This piece closes the cylinder of a pneumatic gripper and is also its face to the robot; heights count from that face, and angles from one jaw. The housing above it is 64 mm across with a 47 mm bore and starts at 5 mm, the piston lands on the cover at 4.5 mm with a 20 mm boss, has a 37 mm foot and a wider rim whose underside is then at 8.6 mm, and air at up to 8 bar enters the bore at 8.9 mm, at −65°, and must get under the piston. The robot's adapter has four M5 screws on a 56 mm circle at 45° to the jaws and two 4 mm pins on a 55 mm circle at 22.5° and 202.5°; it may also feed air through two M3 ports, which are plugged otherwise: port A, 15 mm out at −65°, leads under the piston as the inlet in the bore does, and port B, 27.5 mm out at −25°, meets a 2.5 mm passage up the housing's wall, with an O-ring in the housing at the joint. The housing's 4.2 mm switch slots at 65° and 115°, 29 mm out, must stay open, and 800 covers are needed a year.

The joint has to hold 8 bar without adding height, so the seal goes inside the bore. A spigot of 46.85 mm rises 3.2 mm from the joint, into the room between the piston's foot and the bore, and stays 0.4 mm under the rim. Its groove is 44.6 mm in diameter, which squeezes a 1.5 mm O-ring to 1.2 mm. The flange then lies metal on metal.

A notch 3.2 mm wide and 0.9 mm deep in the spigot's top lets the air in under the piston. Its floor is at 7.3 mm and the seal's groove reaches up to 7.425 mm, so it opens the groove's upper wall there. The seal still holds, because the air presses the ring down onto the lower wall, which is whole.

Four countersunk M3 screws on a 55 mm circle share 0.8 × 1,735 = 1,390 N, about 350 N each, and two dowels at uneven angles let the cover fit one way only. I turn it from 7075-T6 bar, drill and mill it from both sides, and hard-anodise it. Two M3 ports for air from the adapter and the ends of two switch slots are cut through as well.

The part in FreeCAD (millimetres):

```python
"""Bottom cover."""

import math
import FreeCAD as App
import Part
from FreeCAD import Vector

EDGE = 0.3  # broken edges and lead-ins
TAP_LEAD = 0.1
JAWS = 4
BARREL_D = 64
COVER_T = 5
COVER_EDGE = 0.5
SEAM_EDGE = 0.15
POCKET_ANGLE = 45
MOUNT_R, MOUNT_D = 28, 5.5  # robot face: four M5 screws to ISO 4762 on a circle of 56
HEAD_SUNK = 0.1  # countersunk heads lie this far under their face
BORE_D = 47
FLOOR_T = 4.5  # inside the spigot
SPIGOT_H, SPIGOT_BORE, SPIGOT_PLAY = 3.2, 41.6, 0.15  # the dowels locate the cover; anodising takes up 0.07 of this play
COVER_SEAL_Z = 6.5
COVER_GROOVE_D, COVER_GROOVE_W = 44.6, 1.85
FACE_R = 27.5  # circle of the cover screws, dowels and direct port B
COVER_SCREW_HEAD = 6.72  # countersunk socket screw
COVER_HOLE_D = 3.4
DOWEL_ANGLES = (157.5, 247.5)  # the cover fits one way only
DOWEL_D = 3
DOWEL_PLAY = 0.02
LOCATE_ANGLES, LOCATE_D = (22.5, 202.5), 4  # robot face: 4 H7 for the adapter's pins to ISO 8734
PORT_A_ANGLE = -65
PORT_B_ANGLE = -25
NOTCH_W, NOTCH_T = 3.2, 0.9  # in the spigot's top, in front of the air's inlet in the bore at -65 degrees
FEED_A_R = 15  # direct ports M3 in the mounting face: A goes through the cover's floor, B up the housing's wall
FEED_TAP = (3, 0.5, 4.1, COVER_T)  # the thread runs out inside the cover, so that a plug cannot be screwed through
WINDOW_ANGLE = 115
C_SLOT_ANGLES, C_SLOT_R = (65, WINDOW_ANGLE), 29
C_SLOT_D = 4.2
C_SLOT_MOUTH = 3.2
JAW_ANGLES = [k * 360 / JAWS for k in range(JAWS)]
POCKET_ANGLES = [POCKET_ANGLE + a for a in JAW_ANGLES]
Z_AXIS = Vector(0, 0, 1)


def polar(r, angle):
    return r * math.cos(math.radians(angle)), r * math.sin(math.radians(angle))


def from_above(r, angles, z):
    return [App.Placement(Vector(*polar(r, a), z), App.Rotation()) for a in angles]


def from_below(r, angles, z):
    flip = App.Placement(Vector(), App.Rotation(Vector(1, 0, 0), 180))
    return [place * flip for place in from_above(r, angles, z)]


def direct_ports(z):
    return from_below(FEED_A_R, [PORT_A_ANGLE], z) + from_below(FACE_R, [PORT_B_ANGLE], z)


def placed(shape, places):
    return [shape.transformed(place.toMatrix()) for place in places]


def turned(outline):
    points = [Vector(x, 0, z) for x, z in outline]
    face = Part.Face(Part.makePolygon(points + points[:1]))
    return face.revolve(Vector(), Z_AXIS, 360)


def point(d):
    """Length of a twist drill's point."""
    return d / 2 / math.tan(math.radians(59))


def tapped(tap, lead=TAP_LEAD):
    """The room of a blind tapped hole, from z = 0 down."""
    d, pitch, depth, drilled = tap  # thread, pitch, depth of the thread, depth of the core hole
    r, core = d / 2, (d - pitch) / 2
    return turned([(0, 0), (r + lead, 0), (r, -lead), (r, -depth), (core, -depth), (core, -drilled), (0, -drilled - point(2 * core))])


def countersunk(r, head, depth):
    """The room of a hole with a countersink of 90 degrees, from z = 0 down."""
    return turned([(0, 0), (head, 0), (r, r - head), (r, -depth), (0, -depth)])


r, spigot, inside, top = BARREL_D / 2, (BORE_D - SPIGOT_PLAY) / 2, SPIGOT_BORE / 2, COVER_T + SPIGOT_H
groove, groove_low, groove_high = COVER_GROOVE_D / 2, COVER_SEAL_Z - COVER_GROOVE_W / 2, COVER_SEAL_Z + COVER_GROOVE_W / 2
cover = turned([
    (0, 0), (r - COVER_EDGE, 0), (r, COVER_EDGE), (r, COVER_T - SEAM_EDGE), (r - SEAM_EDGE, COVER_T), (spigot, COVER_T),
    (spigot, groove_low), (groove, groove_low), (groove, groove_high), (spigot, groove_high),
    (spigot, top - EDGE), (spigot - EDGE, top), (inside + EDGE, top), (inside, top - EDGE), (inside, FLOOR_T), (0, FLOOR_T),
])

cuts = [Part.makeCylinder(MOUNT_D / 2, top, Vector(*polar(MOUNT_R, a), 0)) for a in POCKET_ANGLES]
cuts += placed(countersunk(COVER_HOLE_D / 2, COVER_SCREW_HEAD / 2 + HEAD_SUNK, top), from_below(FACE_R, JAW_ANGLES, 0))
cuts += placed(countersunk(LOCATE_D / 2, LOCATE_D / 2 + EDGE, top), from_below(FACE_R, LOCATE_ANGLES, 0))
cuts += placed(countersunk((DOWEL_D + DOWEL_PLAY) / 2, DOWEL_D / 2 + EDGE, top), from_above(FACE_R, DOWEL_ANGLES, COVER_T))

# Direct ports M3, and the notch that lets the air from the inlet in the bore over the spigot
cuts += placed(tapped(FEED_TAP), direct_ports(0))
notch_l = BORE_D - SPIGOT_BORE + NOTCH_W
notch = Part.makeBox(notch_l, NOTCH_W, NOTCH_T, Vector(spigot - notch_l / 2, -NOTCH_W / 2, top - NOTCH_T))
cuts.append(notch.rotated(Vector(), Z_AXIS, PORT_A_ANGLE))

# The C-slots run on through the cover
slot = Part.makeCylinder(C_SLOT_D / 2, COVER_T, Vector(C_SLOT_R, 0, 0)).fuse(
    Part.makeBox(r, C_SLOT_MOUTH, COVER_T, Vector(C_SLOT_R, -C_SLOT_MOUTH / 2, 0))
).removeSplitter()
cuts += [slot.rotated(Vector(), Z_AXIS, angle) for angle in C_SLOT_ANGLES]

result = cover.cut(cuts).removeSplitter()
Part.show(result)
```
